- Grips the barrel of a disruptor on top of a robot's arm, so that it stays aimed while the arm moves. The squad slides the barrel in and out endwise, and tightens and frees it by hand tool, from above or the side.
- Barrel: 30 mm round, smooth; it must not be marked.
- Datum: the barrel's axis. The clamp stands on a flat saddle 26 mm below it and 45 mm wide.
- The saddle offers four M5 screws from below, at ±14 mm across and ±18 mm along, each reaching 8 mm above its surface.
- A separate guide further forward, a closed ring bored 30.5 mm, steadies the barrel, so this part alone stops it sliding and turning.
- The recoil is not known yet, so grip should be generous.
- Outdoors. 40 a year.

A barrel that must not be marked wants a long, even grip rather than set screws. I bore a block 30.05 mm and slit it along the top, so two M5 screws draw it shut all round. It is 60 mm long, twice the barrel's diameter, which spreads the pressure and helps to hold the aim. A bore of the barrel's own 30 mm would leave it no clearance to slide in, and anodising narrows a bore a little more, so the 30.05 mm holds within 0.02 mm after anodising. The bore's ends are rounded by 0.5 mm and the slit's lips by 1 mm, so that they don't scrape the barrel.

The 2 mm slit runs up between two ears, each 8 mm thick. The screws cross them 27.5 mm above the axis, well clear of the barrel. One ear has clearance holes and the other threads, so there are no loose nuts to drop.

The foot is as wide as the saddle. Its threads lie at ±14 mm, beside the deepest part of the bore, where more than 16 mm of metal stands above the saddle and the holes do not break through.

I mill it from 6061-T6 and anodise it. Whether friction holds against recoil has to be proved by firing.

The part in OpenSCAD (millimetres):

```openscad
// Tool clamp. Slit along its top; two screws through the ears draw it onto the barrel. Z lies along the barrel and Y points up.

$fn = 96;

OUTER_TUBE = [45, 45, 2.5, 4];
TOOL_AXIS = 104;
TOOL_BORE = 30;
CLAMP_BORE = TOOL_BORE + 0.05;  // lets the barrel slide; within 0.02 after anodising
TOOL_CLAMP_L = 60;
SADDLE_TOP = 78;
PITCH = 0.8;  // M5
CLEAR = 5.5;  // M5
OUTER_HALF = OUTER_TUBE[0] / 2;
CLAMP_FOOT = TOOL_AXIS - SADDLE_TOP;
CLAMP_SCREW = 18;
eps = 0.01;

function on_arc(centre, r, a) = centre + r * [cos(a), sin(a)];

right = [
    [OUTER_HALF, -CLAMP_FOOT],
    for (a = [0 : 3.75 : 87]) on_arc([OUTER_HALF - 8, 17 - 8], 8, a),  // runs straight into the next arc
    for (a = [270 : -3.75 : 180]) on_arc([9 + 5.5, 17 + 5.5], 5.5, a),
    for (a = [0 : 3.75 : 90]) on_arc([9 - 2, 33 - 2], 2, a)
];

module outline() {
    polygon(concat(right, [for (i = [len(right) - 1 : -1 : 0]) [-right[i][0], right[i][1]]]));
}

module slit() {
    // with the lip rounded
    offset(r = -1) offset(delta = 1) {
        translate([-2.1, 0]) square([4.2, CLAMP_BORE / 2 - 0.2]);
        translate([-1, 0]) square([2, 40]);
    }
}

// The bore's ends are rounded, so that they don't scrape the barrel
module barrel_bore(r = CLAMP_BORE / 2, end = TOOL_CLAMP_L / 2, round = 0.5) {
    rotate_extrude($fn = 192)
        polygon([
            [0, -end - eps],
            [r + round, -end - eps],
            for (a = [270 : -7.5 : 180]) on_arc([r + round, -end + round], round, a),
            for (a = [180 : -7.5 : 90]) on_arc([r + round, end - round], round, a),
            [r + round, end + eps],
            [0, end + eps]
        ]);
}

module drill(d, depth) {
    translate([0, 0, -depth]) cylinder(d = d, h = depth + eps);
}

// A blind thread, with its drilled hole three pitches deeper
module tap(d, depth) {
    core = (d - PITCH) / 2;
    floor_z = depth + 3 * PITCH;
    rotate_extrude()
        polygon([
            [0, eps], [d / 2, eps], [d / 2, -depth], [core, -depth],
            [core, -floor_z], [0, -floor_z - 0.6 * core]
        ]);
}

difference() {
    linear_extrude(TOOL_CLAMP_L, center = true) outline();
    barrel_bore();
    linear_extrude(TOOL_CLAMP_L + 2 * eps, center = true) slit();

    for (k = [-1, 1]) {
        translate([9, 27.5, k * CLAMP_SCREW]) rotate([0, 90, 0]) drill(CLEAR, 9);
        translate([-9, 27.5, k * CLAMP_SCREW]) rotate([0, -90, 0]) drill(5, 9);
        for (x = [-14, 14])
            translate([x, -CLAMP_FOOT, k * CLAMP_SCREW]) rotate([90, 0, 0]) tap(5, 10);
    }
}
```
